At the foot of a robot's lift column, a guard must cover the lowest folds of a fabric bellows from the front. It mounts on the front face of the column's foot, 326 mm wide and 20 mm high, with M4 threads 60 mm either side of centre and 10 mm above the foot's underside. Measured from that underside, the moving carriage comes down to 226 mm, and no finger may be trapped beneath it: keep at least 25 mm. The column's side lips stand 142 mm from the centre. The bellows lies 3 mm behind the foot's face, and a fairing 4 mm in front of it, from 47 mm up to 134 mm. Someone may push the upper edge with 50 N. Quantity is 100 a year, for indoor use with damp wiping.

There are only 4 mm between the foot's face and the fairing, so a flat sheet is the natural shape. I use 3 mm 5052 aluminium, laser-cut and powder-coated; it will not rust when wiped.

It is 282 mm wide, which leaves 1 mm to each side lip. It starts 1 mm above the foot's underside and ends at 196 mm, so the carriage stops 30 mm above it.

Two M4 button screws at the bottom hold it; their heads, 2.2 mm high, lie below the fairing. The foot supports the sheet up to 20 mm. Above that it is a cantilever of 176 mm. With 50 N spread along the top edge it bends about 2 mm (F L³ / 3 E I, with I = 282 × 3³ / 12), less than the 3 mm to the bellows. A hard push at one corner will touch the fabric, which I accept. The corners are rounded to 3 mm.

CAD program (FreeCAD, mm):

```python
"""Apron. Flat, with its back on Z = 0 and the height over the floor along Y: the foot's underside is at Y = 274."""

import FreeCAD as App
import Part
from FreeCAD import Vector

LIFT_LOW = 600
CLEAR = {2.5: 2.9, 3: 3.4, 4: 4.5, 5: 5.5, 6: 6.6, 8: 9, 10: 11}  # clearance holes, ISO 273


def holes(d, depth, places):
    return [Part.makeCylinder(d / 2, depth, place) for place in places]


CARRIAGE_HALF = 140
CARRIAGE_H = 100
FRAME_TOP = 274
FOOT_T = 20


def apron_screws():
    return [Vector(x, FRAME_TOP + FOOT_T / 2, 0) for x in (-60, 60)]


APRON_TOP = LIFT_LOW - CARRIAGE_H - 30  # the carriage stops a finger's gap above it

part = Part.makeBox(
    2 * (CARRIAGE_HALF + 1),
    APRON_TOP - (FRAME_TOP + 1),
    3,
    Vector(-CARRIAGE_HALF - 1, FRAME_TOP + 1, 0),
)
corners = [e for e in part.Edges if abs(e.CenterOfMass.z - 3 / 2) < 0.01]
part = part.makeFillet(3, corners)
part = part.cut(holes(CLEAR[4], 3, apron_screws()))

result = part
Part.show(result)
```
